I need the cross member that closes each end of a welding cart's floor frame. The cart weighs about 200 kg and rolls over rough concrete indoors. Two side rails run fore and aft, each 40 mm wide and 60 high with 4 mm outer corners. Their outer faces are 710 apart and their ends are already cut at 45°, with the long side outwards. Your piece meets both, flush at top, bottom and outside, and is welded to them.

Castors sit under the corners, 624 apart across the cart. Allow for 3 kN at mid-span between them, which is half the cart with a factor of three for bumps. No open ends, please: they collect grinding dust. We need 600 a year.

The side rails settle the outline: 60 high, 40 wide, 710 along the outside and 45° at both ends, which leaves 630 along the inside. The mitres also close all four tube ends without caps.

What remains is the wall. I take S235 rectangular tube with 3 mm. At mid-span the load gives 3000 × 0.624 / 4 = 468 N m. The section's modulus, with its rounded corners, is about 8,760 mm³, so the stress is near 53 MPa, well under the steel's 235. A thinner wall would also carry it, but 3 mm is easier to MIG weld all round without burning through.

The piece is sawn from stock with two angled cuts. It has no holes, so there is nothing else to machine.

CAD program (FreeCAD, mm):

```python
"""End rail."""

import FreeCAD as App
import Part
from FreeCAD import Vector

CART_WIDTH = 710
TUBE, RAIL_HEIGHT, TUBE_WALL, TUBE_CORNER = 40, 60, 3, 4
length = CART_WIDTH
height = RAIL_HEIGHT
stock = length + 2 * TUBE  # uncut tube, longer than the finished rail


def rounded_bar(width, depth, radius):
    """Bar along X, centred on the origin, with its long edges rounded."""
    bar = Part.makeBox(stock, width, depth, Vector(-stock / 2, -width / 2, -depth / 2))
    return bar.makeFillet(radius, [e for e in bar.Edges if e.BoundBox.XLength > stock / 2])


tube = rounded_bar(TUBE, height, TUBE_CORNER).cut(
    rounded_bar(TUBE - 2 * TUBE_WALL, height - 2 * TUBE_WALL, TUBE_CORNER - TUBE_WALL)
)

# 45 degree mitres at both ends, with the long side at -Y
middle = (length - TUBE) / 2
mitre = Part.Face(Part.makePolygon([
    Vector(-middle - TUBE, -TUBE, -height),
    Vector(middle + TUBE, -TUBE, -height),
    Vector(middle - TUBE, TUBE, -height),
    Vector(-middle + TUBE, TUBE, -height),
    Vector(-middle - TUBE, -TUBE, -height),
])).extrude(Vector(0, 0, 2 * height))

result = tube.common(mitre)
Part.show(result)
```
